In a robot's wrist a small mitre gear is pinned to a drive shaft, and how far it reaches into its mate depends on what fills the space behind it. That filler is your part.

Measured from the end of the tube round the shaft:
- 0 to 4 mm: a needle thrust bearing, 20 × 35 × 4, with thin washers
- 4 to 7 mm: your space, nominally 3 mm; each wrist differs a little and is measured
- from 7 mm: the gear's hub, 32 mm across

The shaft is 19.96 mm and turns at up to 3,000 rpm in oil. The gear pushes toward the bearing with up to 0.5 kN. A dished gear round it leaves 80 mm in diameter. 1,500 wrists are built a year.

Two things matter: the thickness has to match one measured wrist, and the faces have to be parallel, since a thrust bearing rests on one of them. A plain ring that is ground to size does both. A stack of thin shims would also reach the thickness, but adds faces that can trap dirt.

I laser-cut the ring from S355 plate and grind both faces, to 3 mm nominally. The load is no issue: 500 N on the hub's face of about 440 mm² is 1 MPa, so the steel needs no hardening.

The outside is 35 mm, like the bearing. The gear's hub is only 32 and would leave the edge of the thin washer without support; 3 mm of steel bridges the 1.5 mm overhang. The bore of 20.2 slides over the shaft with 0.24 to spare, so the ring lies flat against the hub and the shaft does not tilt it.

The model, in CadQuery:

```python
"""Mitre shim. Backs the front thrust bearing, and sets the pinned mitre gear's mesh: it is ground to the thickness that each wrist is measured to need. z = 0 is the face on the bearing, 4 mm from the tube's end."""

import cadquery as cq

SPIGOT_PLAY = 0.2
THRUST_BEARING = (20, 35, 4)
STUB_D = 20
MITRE_SHIM_T = 3

r, outside = (STUB_D + SPIGOT_PLAY) / 2, THRUST_BEARING[1] / 2
shim = cq.Workplane("XY").circle(outside).circle(r).extrude(MITRE_SHIM_T)

result = shim
```
